- Holds a round magnet, 6 × 2.5 mm, centred on the end of a joint pin, so that an encoder chip can read the joint's angle.
- Pin: 3 mm steel, ending 3 mm above the link's outer face. A bush flange may stand 0.75 mm above that face.
- Encoder holder, fixed to the link: a 10.6 mm bore up to 3.9 mm above the face, then an 8.8 mm neck.
- The carrier turns with the pin and must not rub in the holder.
- It should also stop the pin from creeping outward.
- Load: next to none. Indoors, 22 a year.

The magnet sits straight on the pin's end, so its height doesn't depend on the print. Round it I put an ABS cup, 8.2 mm outside with a 6.2 mm pocket. That leaves a 1 mm wall and 0.3 mm to the neck all round. The cup ends 0.5 mm below the magnet's face.

Below the pocket the carrier grips 2 mm of pin in a reamed 3.05 mm bore, and is glued. It starts 1 mm above the link, clear of a bush flange.

A 9.6 mm flange keeps the pin in. It is wider than the 8.8 mm neck and stops 0.4 mm under it, so a pin that creeps takes the carrier against the holder and goes no further.

It is printed solid, pocket upward, in fine layers.

The model, in CadQuery:

```python
"""Magnet carrier. Z = 0 is the pin's end, 3 mm above the link's outer face, and Z points away from the link."""

import cadquery as cq

LEAD_IN = 0.3
MAGNET_D, MAGNET_H, CARRIER_D, CARRIER_GRIP, CARRIER_BORE = 6, 2.5, 8.2, 2, 3.05
CARRIER_FLANGE_D, CARRIER_FLANGE = 9.6, 2.5  # shut in between link and holder, it keeps the pin in

base = cq.Workplane("XY", origin=(0, 0, -CARRIER_GRIP))
flange = base.circle(CARRIER_FLANGE_D / 2).extrude(CARRIER_FLANGE)

carrier = (
    base.circle(CARRIER_D / 2)
    .extrude(CARRIER_GRIP + MAGNET_H - 0.5)
    .union(flange)
    .faces(">Z")
    .workplane(origin=(0, 0, 0))
    .cboreHole(CARRIER_BORE, MAGNET_D + 0.2, MAGNET_H - 0.5)
    .faces("<Z")
    .edges(cq.selectors.RadiusNthSelector(0))
    .chamfer(LEAD_IN)
)

result = carrier
```
